At the back of a robot's elbow housing, a removable cover must protect a belt drive and a turn of moving cables from coolant mist, swarf and knocks. With heights from the elbow axis, the housing's rear face is 124 mm wide from 93 to 177, bevelled by 20 mm to a top at 197, and narrows to 84 wide at 17; its wall is 6 mm thick, a gasket 0.8 mm thick when squeezed lies on it, and M4 threads stand at heights 182, 92 and 25, at 47, 54 and 35 mm each side of the middle. The cables bulge 12 mm behind that face near the forearm's roll axis, at height 135, and about 9 mm from 40 mm out; the cap carries no load, and 300 a year are made by a shop with a sand foundry but no dies.

Sand-cast A356 takes knocks and needs only a pattern. The rim follows the housing's outline and is faced flat for the gasket.

The main panel is 17 mm high with a 4 mm wall. That leaves 13 mm inside, or 13.8 with the gasket: 4.8 mm more than the outer cables take up, but only 1.8 mm more than the 12 mm bulge at the roll axis. A round boss, 82 mm across and 33 high, gives them room there to move as the joint winds. It costs less metal than a deeper cap all over. A panel 13 mm high would leave the outer cables only 0.8 mm. A sand casting can be 1 mm out, so they could rub on it as they move.

The edge bevel runs out toward the narrow foot. Six solid bosses carry the screws, whose heads are sunk 11 mm below the panel's face and seat on 6 mm of metal. The bevel cuts open the counterbores of the upper four, but passes 1.4 mm above their heads, which is more than the casting can be out. With a panel 13 mm high, those heads would stand up to 2 mm out of it, where they can catch a sleeve or a cable. The sides of the bosses and the rim's inner wall have at least 1 degree of draft, thicker toward the panel, so that the pattern comes out of the sand.

The model, in build123d:

```python
"""Rear cap, lying on its rim: x runs across the housing, y up from the elbow axis, and z back from the gasket's face."""

import math
from typing import NamedTuple
from build123d import *

ELBOW_OFFSET = 135
UPRIGHT = Plane.XY
DRAFT = 1
STOCK = 2.5
CLEARANCE = {3: 3.4, 4: 4.5, 5: 5.5, 6: 6.6, 8: 9, 10: 11}
COUNTERBORE = {3: 6, 4: 8, 5: 10, 6: 11, 8: 14, 10: 18}
DRILL_POINT = 140
HOUSING = 124
HOUSING_CHAMFER = 20
HOUSING_BACK = 76
HOUSING_WALL = 6
DROP_WIDE = 84
DROP_BOTTOM = 17
REAR_CAP_END, REAR_CAP_BEVEL, BUMP, BUMP_END = 94, 9, 82, 110  # the bevel passes above the screws' heads
REAR_CAP_SPOTS = [(z, side * x) for z, x in ((182, 47), (92, 54), (25, 35)) for side in (1, -1)]
COVER_WALL = 4


class Holes(NamedTuple):
    """Like holes at spots of a plane. They start at a station on its normal and run one way (1 or -1)."""
    plane: Plane
    spots: list
    at: float
    way: int
    d: float
    depth: float
    thread: int = 0
    tapped: float = 0
    sink: float = 0
    sunk: float = 0
    reamer: float = 0
    reamed: float = 0
    point: float = DRILL_POINT

    def places(self, down=0.0):
        """One for each hole, so far down it, with z pointing out."""
        return [Plane(self.plane.from_local_coords((u, v, self.at + self.way * down)), self.plane.x_dir, self.plane.z_dir * -self.way).location for u, v in self.spots]


def clear(plane, spots, at, way, size, through, sunk=0.0, sink=0.0):
    return Holes(plane, spots, at, way, CLEARANCE[size], through + 0.5, sink=(sink or COUNTERBORE[size]) if sunk else 0, sunk=sunk)


def moved(plane, origin):
    return Plane(origin, plane.x_dir, plane.z_dir)


def outline(points):
    """A sketch through corners (u, v), or (u, v, radius) if rounded."""
    with BuildSketch() as sketch:
        Polygon(*[p[:2] for p in points], align=None)
        for u, v, radius in (p for p in points if len(p) > 2):
            fillet(sketch.vertices().sort_by_distance((u, v, 0))[0], radius)
    return sketch.sketch


def both_sides(half):
    """The corners of one half, and their mirror images in u."""
    return [*half, *((-p[0], *p[1:]) for p in reversed(half) if p[0])]


def discs(d, spots=((0, 0),)):
    with BuildSketch() as sketch:
        with Locations(*spots):
            Circle(d / 2)
    return sketch.sketch


def pad(sketch, plane, start, end, taper=0.0, mode=Mode.ADD):
    """Extrudes a sketch between two stations."""
    extrude(plane.offset(start).from_local_coords(sketch), abs(end - start), dir=plane.z_dir * math.copysign(1, end - start), taper=taper, mode=mode)


def pocket(sketch, plane, start, end, taper=0.0):
    pad(sketch, plane, start, end, taper, Mode.SUBTRACT)


def spin(profile, plane=UPRIGHT, mode=Mode.ADD):
    """Revolves corners (radius, station) about the plane's normal."""
    side = Plane(plane.origin, plane.x_dir, -plane.y_dir)
    revolve(side.from_local_coords(outline(profile)), Axis(plane.origin, plane.z_dir), mode=mode)


def slant(length):
    return length * math.tan(math.radians(DRAFT))


def drill(*sets):
    bits = []
    for h in sets:
        r, above = h.d / 2, 0.5 if h.sunk else 1.5
        steps = [(h.sink / 2, above), (h.sink / 2, -h.sunk), (r, -h.sunk)] if h.sunk else [(r, above)]
        for d, deep in ((h.thread, h.tapped), (h.reamer, h.reamed)):
            steps = [(d / 2, above), (d / 2, -deep), (r, -deep)] if d else steps
        with BuildPart() as bit:
            spin([(0, above), *steps, (r, -h.depth), (0, -h.depth - r / math.tan(math.radians(h.point / 2)))])
        bits += [place * bit.part.solid() for place in h.places()]
    add(bits, mode=Mode.SUBTRACT)


SCREW_BOSS = 12


def housing_section(inset=0.0, drop=False, radius=8.0, fuller=0.0):
    """Across the forearm's line, in (x, y): chamfered above, leaning in below, and running on down where it drops round the belt; the foot may be so much fuller."""
    side, top, knee = HOUSING / 2 - inset, ELBOW_OFFSET + HOUSING / 2 - inset, ELBOW_OFFSET - HOUSING / 2 + HOUSING_CHAMFER
    bottom, cut = (DROP_BOTTOM if drop else ELBOW_OFFSET - HOUSING / 2) + inset - fuller, HOUSING_CHAMFER - 0.6 * inset
    foot = side + fuller - (HOUSING - DROP_WIDE) / 2 * (knee - bottom) / (knee - DROP_BOTTOM)
    return outline(both_sides([(0, bottom), (foot, bottom + slant(foot), radius / 2), (side, knee, 3 * radius), (side, top - cut, radius), (side - cut, top - slant(side - cut), radius), (0, top)]))


REAR_CAP_THICK, BUMP_HIGH, REAR_CAP_SEAT = REAR_CAP_END - HOUSING_BACK - 1, BUMP_END - HOUSING_BACK - 1, 6
BUMP_AXIS = moved(UPRIGHT, (0, ELBOW_OFFSET, 0))
REAR_CAP_HOLES = clear(UPRIGHT, [(x, z) for z, x in REAR_CAP_SPOTS], REAR_CAP_THICK, -1, 4, REAR_CAP_THICK, REAR_CAP_THICK - REAR_CAP_SEAT)


def bevelled(*levels):
    """Lofts the housing's section through (height, inset above, inset at the foot)."""
    loft([UPRIGHT.offset(z).from_local_coords(housing_section(inset, True, fuller=inset - at_foot)) for z, inset, at_foot in levels], ruled=True)


def rear_cap_outside():
    """Its bevel runs out toward the foot."""
    r, top, bevel = BUMP / 2, REAR_CAP_THICK, REAR_CAP_BEVEL
    with BuildPart() as part:
        bevelled((-STOCK, 0, 0), (top - bevel, 0.2, 0.2), (top - 1, bevel - 1.5, 1), (top, bevel, 2))
        spin([(0, 0), (r + 5, 0), (r + 5, REAR_CAP_THICK - 0.5), (r + 0.1, REAR_CAP_THICK + 0.1, 3), (r - 1, BUMP_HIGH - 6, 8), (r / 3, BUMP_HIGH, 60), (0, BUMP_HIGH)], BUMP_AXIS)
    return part.part


def rear_cap_room():
    """The rim's wall and the screws' bosses thicken toward the panel, as draft for the pattern."""
    r, boss, low, top = BUMP / 2 - COVER_WALL, (SCREW_BOSS + 1) / 2, -STOCK - 2, REAR_CAP_THICK
    with BuildPart() as part:
        bevelled((-STOCK - 1, HOUSING_WALL, HOUSING_WALL), (2, HOUSING_WALL + 0.2, HOUSING_WALL + 0.2), (REAR_CAP_THICK - COVER_WALL, REAR_CAP_BEVEL + 2.5, HOUSING_WALL + 1))
        for spot in REAR_CAP_HOLES.spots:
            spin([(0, low), (boss + slant(low), low), (boss + slant(top), top), (0, top)], moved(UPRIGHT, (*spot, 0)), Mode.SUBTRACT)
        spin([(0, 0), (r + 1, 0), (r - 1, BUMP_HIGH - COVER_WALL - 5, 5), (r / 3, BUMP_HIGH - COVER_WALL, 60), (0, BUMP_HIGH - COVER_WALL)], BUMP_AXIS)
    return part.part


with BuildPart() as part:
    add(rear_cap_outside())
    add(rear_cap_room(), mode=Mode.SUBTRACT)
    pocket(discs(4 * HOUSING), UPRIGHT, 0, -2 * STOCK)
    drill(REAR_CAP_HOLES)

result = part.part
```
